- Covers the place where a motor's power cable enters the body, and anchors that cable. Datum: middle of the seat's front edge; X across, Y to the rear, cable leaving forward.
- Seat: flat aluminium, 36 mm wide, 32 mm long; opening 17 x 9 mm centred at Y 24; M3 threads, 4 mm deep, at X ±12.5, Y 16.5.
- A sponge gasket lies between, to be squeezed to 1 mm, no further.
- Cable: 8 mm, with a crimped hexagon ferrule, 8.8 mm over flats and 3 mm long. Its six wires turn down into the opening.
- Rubber seal on the cable: 10.2 mm wide round head on legs, 10.1 mm high, 4.3 mm long; the inner 2 mm has ears, 12.4 mm wide.
- Pull 50 N, push and twist. 85 C.
- Height limit 19 mm. 600 a year.

The cable's pull must end in this cover and not in the wires. Two forked ribs, 1.4 mm thick, stand 3.4 mm apart and trap the ferrule. Their 8.2 mm openings pass the jacket but not the hexagon. Solid cheeks make a pocket 9 mm wide, so the flats can't turn. A 1.6 mm blind hole thins each cheek against sink marks.

It is moulded in glass-filled PA6, V0, open underneath, with 3 degrees of draft outside, so no slide is needed for the forks or the mouth. At its foot the hump ends at Y 30. At 30.5 its two rear corners would overhang the foot's sloping edge, which the draft draws in, by 0.2 mm and catch in the mould; at 30 they stand 0.14 mm inside it.

The foot is 35 x 31.5 mm and 4 mm thick. A hump rises to 12.5 mm over the cable, with 2.4 mm of roof, and slopes down behind over the opening, where the wires turn.

Under each screw a 5.2 mm foot stands 1 mm proud. It reaches the metal and sets the gasket's squeeze, so the screws can be tightened without bending the cover. At 0.25 N m, two M3 screws press with about 830 N.

The part in CadQuery (millimetres):

```python
"""Power cable block: X across, Y to the rear from the front edge, Z up from the top of the squeezed gasket, 1 mm above the seat."""

import math
import cadquery as cq

W = 80
M3_HOLE = 3.4
GASKET_SQUEEZED = 1
FOOT_D = 5.2
COVER_WALL, MOULD_DRAFT, EAR_T, SCREW_WELL = 2, 3, 1.8, 6.2
BLOCK_PLATE_T = 4
BLOCK_H = 12.5
BLOCK_PLAN = [(12, 0), (17.5, 3.5), (17.5, 23.5), (9.5, 31.5)]
BLOCK_HUMP, BLOCK_SCREW = ((10.5, 30), (7, 20)), (12.5, 16.5)  # the hump's half width and length, at its foot and top; its rear corners stay inside the drafted plate
BLOCK_ROOM = ((8.5, 29.5), (5.9, 19))
GROMMET_WALL = 1
GROMMET_SQUEEZE = 0.1
FORK_AT, FORK_T, FORK_PLAY = 4.5, 1.4, 0.2  # two forked ribs take the cable's pull and push from its ferrule, the cheeks between them its twist
FERRULE_L = 3
FERRULE_WALL = 0.7
FERRULE_BITE = 0.3
CHEEK_PIN, CHEEK_WALL = (1.6, 6), 1.3  # a blind hole that thins each cheek
FORKS_L = FERRULE_L + 2 * (FORK_PLAY + FORK_T)
POWER_CABLE_D = 8


def slope(angle):
    return math.tan(math.radians(angle))


def both_sides(half):
    return [*half, *[(-x, y) for x, y in reversed(half)]]


def turned(profile):
    """Revolves a closed profile of (diameter, z) about Z."""
    return (
        cq.Workplane("XZ")
        .polyline([(d / 2, z) for d, z in profile])
        .close()
        .revolve(360, (0, 0), (0, 1))
    )


def arch(radius, high, draft, start, length):
    """A round head, its middle so high above z = 0, on two legs that spread by the draft; it runs to the rear from y = start."""
    foot = radius + high * slope(draft)
    return (
        cq.Workplane("XZ", origin=(0, start, 0))
        .moveTo(-foot, 0)
        .lineTo(foot, 0)
        .lineTo(radius, high)
        .threePointArc((0, high + radius), (-radius, high))
        .close()
        .extrude(-length)
    )


def cable_mouth(cable_d):
    """The opening for a grommet."""
    r = cable_d / 2 + GROMMET_WALL
    return arch(r, r, MOULD_DRAFT, 0, COVER_WALL + 1)


def wedge(foot, top, front, z0, z1, lean):
    """A roof shape between two rectangles (half width, rear end); its front leans back by the draft."""
    top_front = front + lean * (z1 - z0)
    return (
        cq.Workplane("XY", origin=(0, 0, z0))
        .polyline(both_sides([(foot[0], front), foot]))
        .close()
        .workplane(offset=z1 - z0)
        .polyline(both_sides([(top[0], top_front), top]))
        .close()
        .loft(ruled=True)
    )


def screw_well():
    top = EAR_T + BLOCK_H
    return turned([(0, 0), (M3_HOLE, 0), (M3_HOLE, EAR_T), (SCREW_WELL, EAR_T), (SCREW_WELL + 2 * BLOCK_H * slope(1), top), (0, top)])


def ferrule_flats(cable_d):
    return cable_d + 2 * (FERRULE_WALL - FERRULE_BITE)


def block_skin():
    lean = slope(MOULD_DRAFT)
    return (
        cq.Workplane("XY")
        .polyline(both_sides(BLOCK_PLAN))
        .close()
        .extrude(BLOCK_PLATE_T, taper=MOULD_DRAFT)
        .union(wedge(*BLOCK_HUMP, lean * BLOCK_PLATE_T, BLOCK_PLATE_T, BLOCK_H, lean))
        .faces(">Z")
        .edges("not <Y")
        .fillet(2.5)
    )


skin = block_skin()
room = BLOCK_ROOM
sleeved_d = POWER_CABLE_D
cable_d = POWER_CABLE_D
screw = BLOCK_SCREW

high, middle, pocket = sleeved_d / 2 + GROMMET_WALL, FORK_AT + FORKS_L / 2, ferrule_flats(cable_d) + FORK_PLAY
roof, (pin_d, pin_deep) = 2 * high + GROMMET_SQUEEZE, CHEEK_PIN

forks = cq.Workplane("XY").center(0, middle).rect(W, FORKS_L).extrude(BLOCK_H, taper=-1)
ferrule_pocket = (
    cq.Workplane("XY")
    .center(0, middle)
    .rect(pocket, FORKS_L - 2 * FORK_T)
    .extrude(roof, taper=0.5)
)
hollow = (
    wedge(*room, COVER_WALL, 0, roof, slope(MOULD_DRAFT))
    .cut(forks)
    .union(arch((cable_d + FORK_PLAY) / 2, high, 1, FORK_AT - 1, FORKS_L + 2))
    .union(ferrule_pocket)
)

cover = skin.cut(hollow)
pin = turned([(0, 0), (pin_d, 0), (pin_d - 2 * pin_deep * slope(1), pin_deep), (0, pin_deep)])
for x, y in both_sides([((pocket + pin_d) / 2 + CHEEK_WALL, middle)]):
    cover = cover.cut(pin.translate((x, y, 0)))
cover = cover.cut(cable_mouth(sleeved_d))

well = screw_well()
foot = turned([(M3_HOLE, 0), (FOOT_D, 0), (FOOT_D - 0.1, -GASKET_SQUEEZED), (M3_HOLE, -GASKET_SQUEEZED)])
for x, y in both_sides([screw]):
    cover = cover.cut(well.translate((x, y, 0))).union(foot.translate((x, y, 0)))

result = cover
```
